Design the vessel that holds and warms a chromatography column below the deck of a sampler. x is from the case's rear, y from its near side, z from the bench.

Requirements:
- The column with fittings and capillary bends needs 308 mm in line along y 376. Two spring clips hold it, each by an M3 stud at x 232 and 372, y 385.
- Access is from above, through a deck opening at x 135–470, y 341–411; the deck's underside is at z 119.5.
- It stands on a chassis with its top at z 82 and 4.5 mm holes at y 376, x 160, 305 and 450. A heater mat of 300 × 22 × 2 mm and 6 mm of foam go between.
- The column is kept at 40 °C, and the mat's heat must spread evenly along it.
- A leaking fitting must drain, and stay off the heater. The chassis is open below x 320–435, y 338–412.
- 400 a year.

A leak must stay inside while heat comes in from below, so the vessel is a tight pan that conducts well. I choose 1.5 mm aluminium 5052-H32, laser-cut, with four walls bent up and the corners welded.

It measures 331 × 68 mm outside and 328 mm inside its length, 20 mm more than the column needs. The floor's underside is at z 90, 8 mm over the chassis, which is just the mat and the foam. The rim at z 118 stays 1.5 mm under the deck.

Three 4 mm holes and two 3 mm holes take pressed-in studs with flush heads, so they close their holes. They lie clear of a 22 mm strip on the near side, where the mat sticks to the dry underside.

The drain at x 425, y 392 is countersunk. The flared spigot then sits flush and the floor can empty.

The part in CadQuery (millimetres):

```python
"""Oven trough."""

import cadquery as cq

DECK = 121
SKIN = 1.5
SEAM_GAP, CORNER_GAP = 0.3, 0.2
OVEN_MOUTH = (135, 341, 470, 411)  # takes a 250 mm column, 270 over its end fittings, with a fingertight nut and a capillary's bend at each end
TROUGH = tuple(v + inset for v, inset in zip(OVEN_MOUTH, (2, 1, -2, -1)))
TROUGH_UNDER, TROUGH_RIM, COLUMN_Y, OVEN_DRAIN = 90, DECK - 3, 376, (425, 392)
TROUGH_STUDS, CLIP_FOOT = [(x, COLUMN_Y) for x in (160, 305, 450)], 9
CLIP_STUDS = [(x, COLUMN_Y + CLIP_FOOT) for x in (232, 372)]
DRAIN_SINK = (7.1, 5.1)


def strip(plane, b0, b1, floor, rim, t):
    """Section of a bent sheet: a floor and two walls, with t as the inside radius."""
    bend = 2 * t
    return (
        plane.moveTo(b0, rim)
        .lineTo(b0, floor + bend)
        .tangentArcPoint((b0 + bend, floor), relative=False)
        .lineTo(b1 - bend, floor)
        .tangentArcPoint((b1, floor + bend), relative=False)
        .lineTo(b1, rim)
        .lineTo(b1 - t, rim)
        .lineTo(b1 - t, floor + bend)
        .tangentArcPoint((b1 - bend, floor + t), relative=False)
        .lineTo(b0 + bend, floor + t)
        .tangentArcPoint((b0 + t, floor + bend), relative=False)
        .lineTo(b0 + t, rim)
        .close()
    )


def welded_pan(box, floor, rim, t):
    """Four walls bent from a floor, whose outside lies at that level; they meet at the corners, which are welded."""
    x0, y0, x1, y1 = box
    relief, ear = 2 * t + SEAM_GAP, t + CORNER_GAP
    height = rim - floor - relief

    along_x = strip(cq.Workplane("YZ", origin=(x0 + relief, 0, 0)), y0, y1, floor, rim, t)
    pan = along_x.extrude(x1 - x0 - 2 * relief)
    along_y = strip(cq.Workplane("XZ", origin=(0, y1 - relief, 0)), x0, x1, floor, rim, t)
    pan = pan.union(along_y.extrude(y1 - y0 - 2 * relief))

    for y in (y0, y1 - t):
        pan = pan.union(
            cq.Workplane("XY", origin=(x0 + ear, y, floor + relief))
            .box(x1 - x0 - 2 * ear, t, height, centered=False)
        )
    for x in (x0, x1 - t):
        pan = pan.union(
            cq.Workplane("XY", origin=(x, y0 + ear, floor + relief))
            .box(t, y1 - y0 - 2 * ear, height, centered=False)
        )
    return pan


floor = TROUGH_UNDER + SKIN
result = (
    welded_pan(TROUGH, TROUGH_UNDER, TROUGH_RIM, SKIN)
    .copyWorkplane(cq.Workplane("XY", origin=(0, 0, floor)))
    .pushPoints(TROUGH_STUDS)
    .hole(4)
    .pushPoints(CLIP_STUDS)
    .hole(3)
    # For a spigot whose flare lies flush, so that the floor drains dry.
    .pushPoints([OVEN_DRAIN])
    .cskHole(DRAIN_SINK[1], DRAIN_SINK[0], 90)
)
```
